This part anchors a robot arm and houses its electrics. Datum: swing axis at floor level, X forward, Z up.

1. Floor: three M16 screws at R205, at 0°, 120° and 240°; ø25 locating sleeves enter 10 at the last two.
2. Gearbox carrier: ø160 at Z140, nine M12 threads on ø128 from 0°, oil way ø8 at R45, −60°. A ø50 tube is pressed 5 deep under it.
3. A ø24 stop pin, R165 at Z140, R159 at Z114, strikes at 0° with 35 kN.
4. Inside: board, M3 on 100 × 80 round (−296, −34); battery, M4, 72 apart in X round (−284, 64); earth block, M5, 46 apart in Y round (−342, 51); cable clamp, M5, 34 apart in Y round (−226, 30).
5. M5-screwed covers: top X−377 to −194, Y±103, Z148; rear X−388, Y±105, Z9–141; bottom ø286.
6. User's equipment: four M12 threads from above, R148 at ±28° and ±92°, seats at Z96. The robot is lifted by its turret, not by these.
7. 3,400 Nm tilt; IP67; 1,500 yearly.

The tilt puts 2 × 3,400 / (3 × 0.205) = 11 kN on the worst floor screw. That asks for a stiff drum with thick lugs, and the electrics for a closed box behind it. Ductile iron, sand-cast round one core, gives both in one piece at 1,500 a year.

The drum is open below through a 250 mm mouth. The core stands there, and the nine M12 bolts go up through it into the carrier, gripping 22 mm of the top. The box has sides and a floor of about 11 mm, and cast posts, so that every thread inside is blind and the floor stays sealed.

The stop is a horn, 36 mm wide at its foot, that rises from the front lug to Z142 and is joined to the drum's wall. Oil drains down the carrier's way into a cross hole, which ends in a plug on the drum's side.

The sole, carrier seat and cover faces are milled from below, above and behind.

The part in build123d (millimetres):

```python
"""Base."""

import functools
import math
from collections import namedtuple
from build123d import *

Cut = namedtuple("Cut", "kind axis spots d start end core fine place", defaults=(0, 0, Pos()))
Round = namedtuple("Round", "outside inside ramps", defaults=((), ()))
Reducer = namedtuple("Reducer", "name d circle screws pilot flange length carrier bolt_circle bolts bolt kg")


def polar(r, angle, centre=(0, 0)):
    return centre[0] + r * math.cos(math.radians(angle)), centre[1] + r * math.sin(math.radians(angle))


def circle_of(d, count, first=0, centre=(0, 0)):
    return [polar(d / 2, first + 360 * k / count, centre) for k in range(count)]


def grid(us, vs):
    return [(u, v) for u in us for v in vs]


def oblong(u0, u1, v0, v1, r):
    """The four corner circles of a rounded rectangle."""
    return [(u0 + r, v0 + r, r), (u1 - r, v0 + r, r), (u1 - r, v1 - r, r), (u0 + r, v1 - r, r)]


MIDDLE = [(0, 0)]
STOCK = 3
DRAFT = 1.5
LEAD_IN = 0.4
CHAMFER_RUN = 1  # edges are broken by LEAD_IN; the chamfer runs on to this depth where a cast skin stands out
MILLED_CORNER = 10
PRESS = 0.06
PITCH = {3: 0.5, 4: 0.7, 5: 0.8, 6: 1, 8: 1.25, 10: 1.5, 12: 1.75, 16: 2}
CLEAR = {3: 3.4, 4: 4.5, 5: 5.5, 6: 6.6, 8: 9, 10: 11, 12: 13.5, 16: 18}
CAP_HEAD = {3: (5.5, 2.5), 4: (7, 3), 5: (8.5, 4), 6: (10, 5), 8: (13, 6), 10: (16, 8), 12: (18, 10), 16: (24, 14)}  # ISO 4762: head, key
OIL_PLUG, PLUG_PITCH = 10, 1  # DIN 906
CLAMP_SPAN = 34
GAUGE_PIN = 4  # each axis is at zero when two pins, put in the holes on both sides of its joint, stand in line
REDUCER_1 = Reducer("hollow cycloidal reducer, 980 Nm, made to order in size 100C with a main bearing for 4000 Nm of tilt (8000 at a stop) and an oil way",
                    250, 233, 12, 199, (18, 43), 72, 160, 128, 9, 12, 19.5)
CARRIER_PILOT = 3
HOLLOW = 42
BASE_R, BASE_TOP, BASE_DECK, BASE_MOUTH = 178, 140, 118, 250
LUG_R, LUG_ANGLES, LUG_HALF, LUG_SEAT = 205, (0, 120, 240), 36, 34
LUGS = [polar(LUG_R, a) for a in LUG_ANGLES]
SCALLOP_R, SCALLOP_FLOOR, SCALLOP_ANGLES = 148, 98, (28, 49, 71, 92)
BOX_FRONT, BOX_BACK, BOX_HALF, BOX_TOP, BOX_WALL, BRIDGE_TOP = -185, -388, 118, 148, 11, 105
LID_WINDOW = (-358, -213, -84, 84)
PANEL_WINDOW = (-86, 86, 28, 122)
BOTTOM_COVER_D, BOTTOM_RECESS = 286, 8
HORN_HALF, HORN_TOP, HORN_R = 18, 142, 181  # the stop of axis 1, measured at its foot
DRAIN_ANGLE, DRAIN_Z, DRAIN_R, OIL_WAY_D, OIL_WAY_R = -60, 127, 139, 8, 45  # the drain of axis 1 leads down through the reducer's carrier
OIL_WAY = polar(OIL_WAY_R, DRAIN_ANGLE)
SCALLOP_SCREWS, SCALLOP_SEAT = [polar(SCALLOP_R, s * a) for a in SCALLOP_ANGLES[::3] for s in (1, -1)], SCALLOP_FLOOR - 2
FLOOR_BOSS, BASE_CLAMP_X, BASE_CLAMP_Y = 24, -226, 30
BOARD_AT = (-296, -34)
BOARD_HOLES = grid((-50, 50), (-40, 40))
BATTERY_AT = (-284, 64)
BATTERY_EARS = 72
EARTH_AT = (-342, 51)
EARTH_Z = FLOOR_BOSS - 2
EARTH_EARS = circle_of(46, 2, 90)
GUIDE_SEAT, TUBE_SEAT = 25, 50
CABLE_TUBE, ELBOW_TUBE = (Round([(TUBE_SEAT + PRESS, -5, 0), (HOLLOW - 0.1, 0, 12), (40, 12, end)], [(34, -5, end)], [(34, -5, 2.5), (34, end, 1.5)])
                          for end in (115, 101))


def shifted(spots, by):
    return [(u + by[0], v + by[1]) for u, v in spots]


def carrier_cuts(axis, at, face, way, reducer, pad, grip, hollow=0):
    """The seat of a reducer's carrier: a shallow pilot recess and a ring of bolts from behind."""
    bolts, top, back = circle_of(reducer.bolt_circle, reducer.bolts, 0, at), face + way * CARRIER_PILOT, face - way * grip
    cuts = {"pad": Cut("face", axis, [at], pad, top + way * STOCK, top, hollow),
            "carrier pilot": Cut("seat", axis, [at], reducer.carrier, top, face, hollow),
            "carrier bolts": Cut("hole", axis, bolts, CLEAR[reducer.bolt], face, back - way * STOCK),
            "bolt seats": Cut("spot", axis, bolts, CAP_HEAD[reducer.bolt][0] + 2, back - way * 2 * STOCK, back)}
    if hollow:
        cuts["tube seat"] = Cut("seat", axis, [at], TUBE_SEAT, face, face + way * CABLE_TUBE.outside[0][1], hollow)
    return cuts


def oil_plugs(kind, axis, spots, start, end, place=Pos()):
    return Cut(kind, axis, spots, OIL_PLUG, start, end, fine=PLUG_PITCH, place=place)


def zero_hole(axis, spot, start, end, place=Pos()):
    return Cut("jig ream", axis, [spot], GAUGE_PIN, start, end, place=place)


BASE_CUTS = {
    "sole": Cut("flat", "Z", [(BOX_BACK - 10, -LUG_R - 15), (LUG_R + 45, LUG_R + 15)], 0, -STOCK, 0),
    "cover recess": Cut("face", "Z", MIDDLE, BOTTOM_COVER_D + 2, 0, BOTTOM_RECESS, BASE_MOUTH - 4),
    "bottom screws": Cut("tap", "Z", circle_of(BOTTOM_COVER_D - 16, 15, 12), 5, BOTTOM_RECESS, BOTTOM_RECESS + 10),
    "lug holes": Cut("jig hole", "Z", LUGS, CLEAR[16], 0, LUG_SEAT + STOCK),
    "sleeve seats": Cut("seat", "Z", LUGS[1:], GUIDE_SEAT, 0, 10.5, CLEAR[16]),
    **carrier_cuts("Z", (0, 0), BASE_TOP, 1, REDUCER_1, 256, BASE_TOP - BASE_DECK, 40),
    "washer seats": Cut("spot", "Z", LUGS, 34, LUG_SEAT + STOCK, LUG_SEAT),
    "equipment seats": Cut("spot", "Z", SCALLOP_SCREWS, 32, SCALLOP_FLOOR + 2, SCALLOP_SEAT),
    "equipment threads": Cut("tap", "Z", SCALLOP_SCREWS, 12, SCALLOP_SEAT, SCALLOP_SEAT - 23),
    "oil way": Cut("hole", "Z", [OIL_WAY], OIL_WAY_D, BASE_TOP, DRAIN_Z),
    "drain way": Cut("jig blind", "X", [(0, DRAIN_Z)], OIL_PLUG - PLUG_PITCH, DRAIN_R, OIL_WAY_R - 6, place=Rot(0, 0, DRAIN_ANGLE)),
    "drain plug": oil_plugs("jig", "X", [(0, DRAIN_Z)], DRAIN_R, DRAIN_R - 12, Rot(0, 0, DRAIN_ANGLE)),
    "zero 1": zero_hole("Y", (0, 136), -128, -120),
    "lid face": Cut("flat", "Z", [(BOX_BACK - 10, -BOX_HALF), (BOX_FRONT, BOX_HALF)], 0, BOX_TOP + STOCK, BOX_TOP),
    "lid screws": Cut("tap", "Z", grid(range(-368, -202, 55), (-94, 94)) + grid((-368, -203), (-47, 0, 47)), 5, BOX_TOP, BOX_TOP - 10),
    "panel face": Cut("flat", "X", [(-BOX_HALF - 2, -5), (BOX_HALF + 2, BOX_TOP + 5)], 0, BOX_BACK - 2 * STOCK, BOX_BACK),
    "panel screws": Cut("tap", "X", grid((-96, 96), (22, 75, 128)) + grid((-48, 0, 48), (18, 132)), 5, BOX_BACK, BOX_BACK + 10),
    "board posts": Cut("jig", "Z", shifted(BOARD_HOLES, BOARD_AT), 3, FLOOR_BOSS, FLOOR_BOSS - 8),
    "battery screws": Cut("jig", "Z", shifted(circle_of(BATTERY_EARS, 2), BATTERY_AT), 4, FLOOR_BOSS, FLOOR_BOSS - 10),
    "earth seats": Cut("spot", "Z", shifted(EARTH_EARS, EARTH_AT), 18, FLOOR_BOSS, EARTH_Z),
    "earth screws": Cut("jig", "Z", shifted(EARTH_EARS, EARTH_AT), 5, EARTH_Z, EARTH_Z - 11),
    "clamp screws": Cut("jig", "Z", circle_of(CLAMP_SPAN, 2, 90, (BASE_CLAMP_X, BASE_CLAMP_Y)), 5, FLOOR_BOSS, FLOOR_BOSS - 12),
}


def on(way, spot=(0, 0), level=0):
    """The place at a spot and a level on an axis, with its Z along way ("+X", "-Y", ...)."""
    s, (u, v) = 1 if way[0] == "+" else -1, spot[:2]
    origin, x_dir, z_dir = {"X": ((level, u, v), (0, 1, 0), (s, 0, 0)), "Y": ((u, level, v), (1, 0, 0), (0, s, 0)),
                            "Z": ((u, v, level), (1, 0, 0), (0, 0, s))}[way[1]]
    return Plane(origin, x_dir, z_dir).location


def point(axis, spot, level):
    return on("+" + axis, spot, level).position


def rod(d, start, end, axis="Z", spot=(0, 0)):
    return Solid.make_cylinder(d / 2, abs(end - start), Plane(on("+" + axis, spot, min(start, end))))


def spun(corners, axis="Z", spot=(0, 0)):
    """A body of revolution through corners (radius, level) or (radius, level, fillet)."""
    with BuildPart() as part:
        with BuildSketch(Plane.XZ) as half:
            Polygon(*[c[:2] for c in corners], align=None)
            for r, level, radius in (c for c in corners if len(c) == 3):
                fillet(half.vertices().sort_by_distance((r, level, 0))[0], radius)
        revolve(axis=Axis.Z)
    return on("+" + axis, spot) * part.solid()


def belt(circles, axis="Z", level=0, inset=0):
    """The outline of a belt that runs anticlockwise round circles (u, v, radius)."""
    circles = [(u, v, r - inset) for u, v, r in circles]
    if len(circles) == 1:
        return Wire.make_circle(circles[0][2], Plane(on("+" + axis, circles[0], level)))
    pairs = list(zip(circles, circles[1:] + circles[:1]))
    normals = [math.degrees(math.atan2(b[1] - a[1], b[0] - a[0]) - math.acos((a[2] - b[2]) / math.dist(a[:2], b[:2]))) for a, b in pairs]
    edges = []
    for (a, b), before, after in zip(pairs, normals[-1:] + normals, normals):
        arc = [point(axis, polar(a[2], before + (after - before) % 360 * k / 2, a), level) for k in range(3)]
        edges += [Edge.make_three_point_arc(*arc), Edge.make_line(arc[2], point(axis, polar(b[2], after, b), level))]
    return Wire(edges)


def block(circles, axis, start, end, draft=0, edge=0, widest=None):
    """A prism on a belt outline. It narrows by draft from start, or both ways from widest; edge rounds its narrow ends."""
    if draft:
        levels = (start, end) if widest is None else (start, widest, end)
        solid = Solid.make_loft([belt(circles, axis, h, abs(h - levels[-2]) * math.tan(math.radians(draft))) for h in levels], ruled=True)
    else:
        solid = Solid.extrude(Face(belt(circles, axis, start)), point(axis, (0, 0), end - start))
    if edge:
        ends, k = (end,) if widest is None else (start, end), "XYZ".index(axis)
        solid = solid.fillet(edge, [e for e in solid.edges() if any(abs(tuple(e.center())[k] - h) < 1e-3 for h in ends)])
    return solid


def slab(axis, start, end, reach=1000):
    """All that lies between two levels."""
    return Solid.make_box(2 * reach, 2 * reach, abs(end - start), Plane(on("+" + axis, (0, 0), min(start, end)) * Pos(-reach, -reach)))


def blend(part, radius, solid, mode=Mode.ADD):
    """Joins a solid to the part that is being built, or takes it out, with a fillet where the two meet."""
    add(solid, mode=mode)
    fillet(part.edges(Select.NEW), radius)


def pitch_of(cut):
    return cut.fine or PITCH[cut.d]


def drill_end(cut):
    """The level that the drill reaches under a thread or a reamed hole."""
    return cut.end + math.copysign(1 if cut.kind == "ream" else 2 * pitch_of(cut), cut.end - cut.start)


def drill_size(cut):
    return round(cut.d - 0.2, 1) if cut.kind == "ream" else round(cut.d - pitch_of(cut), 2)


def machine(cuts):
    """Takes the machined features out of the part that is being built."""
    for cut in cuts.values():
        if cut.kind == "flat":
            (u0, v0), (u1, v1) = cut.spots
            tools = [block(oblong(u0, u1, v0, v1, 1), cut.axis, cut.end, cut.start + math.copysign(0.5, cut.start - cut.end))]
        elif cut.kind == "square":
            tools = [block(oblong(u - cut.d / 2, u + cut.d / 2, v - cut.d / 2, v + cut.d / 2, MILLED_CORNER), cut.axis, cut.start, cut.end) for u, v in cut.spots]
        elif cut.kind == "slot":
            tools = [block([(*s, cut.d / 2) for s in cut.spots], cut.axis, cut.start, cut.end)]
        elif cut.kind == "keyway":
            tools = [box(0, cut.spots[0][0], -cut.d / 2, cut.d / 2, cut.end, cut.start)]
        elif cut.kind.endswith("seat"):
            r, lip = cut.d / 2, cut.start + math.copysign(LEAD_IN, cut.end - cut.start)
            tools = [spun([(0, cut.start), (r + LEAD_IN, cut.start), (r, lip), (r, cut.end), (0, cut.end)], cut.axis, s) for s in cut.spots]
        elif cut.kind == "rim":
            r = cut.d / 2 - LEAD_IN
            tools = [spun([(r, cut.start), (r + CHAMFER_RUN, cut.end), (r + 2 * CHAMFER_RUN, cut.start)], cut.axis, s) for s in cut.spots]
        elif cut.kind == "outline":
            foot, beyond = ([(*s, cut.d / 2 - LEAD_IN + k * CHAMFER_RUN) for s in cut.spots] for k in (1, 2))
            tools = [block(beyond, cut.axis, cut.end, cut.start) - block(foot, cut.axis, cut.end, cut.start, 45)]
        elif cut.kind == "mouth":
            r = cut.d / 2 + LEAD_IN
            tools = [spun([(0, cut.start), (r, cut.start), (r - CHAMFER_RUN, cut.end), (0, cut.end)], cut.axis, s) for s in cut.spots]
        elif cut.kind in ("jig ream", "jig blind"):
            apex = cut.end + math.copysign(0.3 * cut.d, cut.end - cut.start)
            tools = [spun([(0, cut.start), (cut.d / 2, cut.start), (cut.d / 2, cut.end), (0, apex)], cut.axis, s) for s in cut.spots]
        else:
            tools = [rod(cut.d, cut.start, cut.end, cut.axis, s) for s in cut.spots]
        add([cut.place * tool for tool in tools], mode=Mode.SUBTRACT, clean=False)
        if cut.kind in ("tap", "jig", "ream"):
            add([cut.place * rod(drill_size(cut), cut.end, drill_end(cut), cut.axis, s) for s in cut.spots], mode=Mode.SUBTRACT, clean=False)


@functools.cache
def base_outside():
    top = BASE_TOP + CARRIER_PILOT + STOCK
    lug = block([(LUG_R, 0, LUG_HALF), (100, 0, LUG_HALF + 8)], "Z", -STOCK, 200, 3)
    lug = lug.split(Plane((LUG_R + LUG_HALF, 0, 38), z_dir=(0.6, 0, 0.8)), Keep.BOTTOM)
    lug = lug.fillet(4, lug.faces().filter_by(GeomType.PLANE).sort_by(Axis.Z)[-1].edges()) & slab("X", 124, 300)
    pocket = block([(LUG_R, 0, 20), (LUG_R - 14, 0, 20)], "Z", LUG_SEAT + 2, 130, -3)
    scallop = block([(SCALLOP_R + 40, 0, 24), (SCALLOP_R, 0, 17)], "Z", SCALLOP_FLOOR, top, -4)
    with BuildPart() as part:
        add(spun([(0, -STOCK), (BASE_R, -STOCK), (BASE_R - 1, 40), (BASE_R - 4, 44), (BASE_R - 5, 84, 16), (128, 130, 8), (124, top), (0, top)]))
        blend(part, 8, [Rot(0, 0, a) * lug for a in LUG_ANGLES])
        blend(part, 10, block(oblong(BOX_FRONT - 30, -90, 14 - BOX_HALF, BOX_HALF - 14, 20), "Z", -STOCK, BRIDGE_TOP, DRAFT, 14))
        blend(part, 6, block(oblong(BOX_BACK - 5.7, BOX_FRONT, -BOX_HALF, BOX_HALF, 16), "Z", -STOCK, BOX_TOP + STOCK, DRAFT, 9))
        blend(part, 3, [Rot(0, 0, a) * pocket for a in LUG_ANGLES], Mode.SUBTRACT)
        blend(part, 2, block(oblong(116, HORN_R, -HORN_HALF, HORN_HALF, 6), "Z", LUG_SEAT, HORN_TOP, DRAFT))
        add([Rot(0, 0, s * a) * scallop for a in SCALLOP_ANGLES for s in (1, -1)], mode=Mode.SUBTRACT)
        add(Rot(0, 0, DRAIN_ANGLE) * block(oblong(112, DRAIN_R, -10, 10, 3), "Z", 110, DRAIN_Z + 10, DRAFT, 2))
    return part.part


@functools.cache
def base_room():
    half = BOX_HALF - BOX_WALL
    posts = [s for name in ("board posts", "battery screws", "earth screws") for s in BASE_CUTS[name].spots]
    with BuildPart() as part:
        add(spun([(0, -30), (BASE_MOUTH / 2, -30), (BASE_MOUTH / 2, 24), (158, 24, 8), (156, 62, 10), (92, BASE_DECK - 2, 10),
                  (22, BASE_DECK - 2, 6), (21, BASE_TOP + 25), (0, BASE_TOP + 25)]))
        add([block([(*s, 20)], "Z", SCALLOP_SEAT + 4, SCALLOP_SEAT - 36, 5, 4) for s in SCALLOP_SCREWS], mode=Mode.SUBTRACT)
        add(block(oblong(-66, 66, FLOOR_BOSS, BRIDGE_TOP - 14, 12), "X", BOX_FRONT - 50, -80))
        add(block(oblong(BOX_BACK + 14, BOX_FRONT - BOX_WALL, -half, half, 12), "Z", BOX_WALL, BOX_TOP - 14, DRAFT, 6))
        add(block(oblong(*LID_WINDOW, 14), "Z", BOX_TOP - 20, BOX_TOP + 25))
        add(block(oblong(*PANEL_WINDOW, 8), "X", BOX_BACK - 30, BOX_BACK + 25))
        add([block([(*s, 8)], "Z", BOX_WALL - 1, FLOOR_BOSS, 5) for s in posts], mode=Mode.SUBTRACT)
        add(block(oblong(BASE_CLAMP_X - 14, BOX_FRONT, BASE_CLAMP_Y - 28, BASE_CLAMP_Y + 28, 5), "Z", BOX_WALL - 1, FLOOR_BOSS, 5), mode=Mode.SUBTRACT)
    return part.part


def box(x0, x1, y0, y1, z0, z1):
    return Solid.make_box(x1 - x0, y1 - y0, z1 - z0, Plane((x0, y0, z0)))


outside = base_outside()
room = base_room()
cuts = BASE_CUTS

with BuildPart() as part:
    add(outside)
    add(room, mode=Mode.SUBTRACT)
    machine(cuts)

result = part.part
```
